Between charges a vehicle gun rests with its nose in this part, on the side wall of an outdoor charger. With x outward from the wall and z up from the gun's axis, the wall has a hole of 71.6 mm and four M5 threads on a 66 mm square, sealed by a gasket 1 mm thick when squeezed, with metal sleeves 7.5 mm in diameter and 4 mm long round the screws. The nose is 65 mm in diameter, 64 at its tip, with a flat 30.1 mm above the axis that must end up on top; the tip rests at x = -17 mm, and the latch hook, 8 mm wide, drops to z = 33 mm between x = 9.5 and 16 mm. Gun and cable weigh 30 N, acting 170 mm out from the wall; rain must drain, and we build 2,000 a year.

A deep bore, a latch ledge and a key in one weatherproof piece suit injection moulding, and I choose flame-retardant polycarbonate for its toughness.

The load's moment is 30 x 170 = 5.1 N m. The bore holds the nose over 39 mm, from x = -17 to 22, so its mouth sees about 145 N and its inner end 115 N.

The bore widens from 64.6 mm at the floor to 65.4 at the mouth. That is draft for the mould, and it lets water run outward to a slot at the bottom, just outside the flange.

A flat inside, 30.3 mm above the axis, begins with a ramp, so a gun pushed in slightly turned is brought upright. The hook falls into a window 12 mm wide; its ledge is at x = 16.8, 0.8 mm behind the hook, and is lapped by about 2.3 mm.

The flange is 88 mm square and hollow behind, to keep the walls near 3 mm. Wells sink the screw heads.

CAD program (CadQuery, mm):

```python
"""Holster. A blind GB/T socket; the origin lies on the cabinet's wall. The gun's hook drops into the window in its collar."""

import cadquery as cq

FOAM_SET = 1
CAB_W = 480
INSET = 3  # the door stands proud of the shell all round
SHELL_W = CAB_W - 2 * INSET
SIDE = SHELL_W / 2
HOLSTER_W = 88
HOLSTER_R = 11
HOLSTER_FLANGE = 9
HOLSTER_OUT = 22
HOLSTER_D = 71
HOLSTER_PITCH, HOLSTER_IN, HOLSTER_WALL = 66, 20, 3
HOLSTER_SLEEVE = (5.5, 7.5, FOAM_SET + HOLSTER_WALL)  # takes the screw's force and limits the gasket's squeeze
GUN_X = 220
NOSE_D = 65
KEY_Z = 30.1
KEY_DRAFT = 0.4
KEY_PLAY = 0.2
ROOT_R = 0.7
LEVER_T = 8
HOOK_X = (26.5, 33)
HOOK_WINDOW = LEVER_T + 4  # wider than the roll that the key leaves
LEDGE_X = GUN_X + HOOK_X[1] + 0.8 - SIDE  # the holster's ledge, from the wall; the hook drops behind it with play


def pad(w, radius, span):
    """A rounded square along X, drafted by 2 degrees."""
    sketch = cq.Sketch().rect(w, w).vertices().fillet(radius).reset()
    return cq.Workplane("YZ", origin=(span[0], 0, 0)).placeSketch(sketch).extrude(span[1] - span[0], taper=2)


def cones(d, end_d, span):
    """Cones along X at the four wells, with diameter end_d at span[1]."""
    cone = cq.Solid.makeCone(d / 2, end_d / 2, span[1] - span[0])
    return (
        cq.Workplane("YZ", origin=(span[0], 0, 0))
        .rarray(HOLSTER_PITCH, HOLSTER_PITCH, 2, 2)
        .eachpoint(lambda loc: cone.moved(loc), True)
    )


def turned(profile):
    """Revolves corners (along X, diameter)."""
    return cq.Workplane("XZ").polyline([(x, d / 2) for x, d in profile]).close().revolve(360, (0, 0, 0), (1, 0, 0))


bore, seat = NOSE_D + 0.4, HOLSTER_SLEEVE[2]

holster = pad(HOLSTER_W, HOLSTER_R, (FOAM_SET, HOLSTER_FLANGE)).faces(">X").edges().fillet(1.5)
holster = holster.cut(pad(HOLSTER_W - 5, HOLSTER_R - 2.5, (FOAM_SET, HOLSTER_FLANGE - HOLSTER_WALL)))
holster = holster.union(cones(13.6, 14.2, (FOAM_SET, HOLSTER_FLANGE - 1)))

socket = (
    turned([(-HOLSTER_IN, 0), (-HOLSTER_IN, HOLSTER_D - 1), (FOAM_SET, HOLSTER_D), (FOAM_SET, HOLSTER_D + 3),
            (HOLSTER_FLANGE, HOLSTER_D + 3.4), (HOLSTER_FLANGE, HOLSTER_D), (HOLSTER_OUT, HOLSTER_D - 0.4), (HOLSTER_OUT, 0)])
    .edges("<X").fillet(3)
    .edges(">X").fillet(1)
    .edges("%CIRCLE")
    .filter(lambda e: abs(e.Center().x - HOLSTER_FLANGE) < 0.01 and e.radius() < HOLSTER_D / 2 + 0.5)
    .fillet(ROOT_R)
)
holster = holster.union(socket)

nose = turned([(HOLSTER_WALL - HOLSTER_IN, 0), (HOLSTER_WALL - HOLSTER_IN, bore - 0.8), (HOLSTER_OUT, bore), (HOLSTER_OUT, 0)])
holster = holster.cut(nose.edges("<X").fillet(ROOT_R))

holster = holster.cut(cones(10.4, 10.8, (seat, HOLSTER_FLANGE)))
holster = holster.cut(
    cq.Workplane("YZ").rarray(HOLSTER_PITCH, HOLSTER_PITCH, 2, 2).circle(HOLSTER_SLEEVE[1] / 2).extrude(seat)
)

floor, key = HOLSTER_WALL - HOLSTER_IN, KEY_Z + KEY_PLAY  # a flat with a ramp, which turns the nose upright
holster = holster.union(
    cq.Workplane("XZ")
    .polyline([(floor, key), (HOLSTER_FLANGE - 7, key + KEY_DRAFT / 2), (HOLSTER_FLANGE - 1, bore / 2), (floor, bore / 2)])
    .close()
    .extrude(12, both=True)
)

reach = HOLSTER_D - (NOSE_D / 2 - 2)
holster = holster.cut(
    cq.Workplane("XY", origin=(HOLSTER_FLANGE, 0, NOSE_D / 2 - 2))
    .box(LEDGE_X - HOLSTER_FLANGE, HOOK_WINDOW, reach, centered=(False, True, False))
)
holster = holster.cut(
    cq.Workplane("XY", origin=(HOLSTER_FLANGE, 0, -HOLSTER_D))
    .box(3, LEVER_T + 2, reach, centered=(False, True, False))
)  # drain and vent

result = holster
```
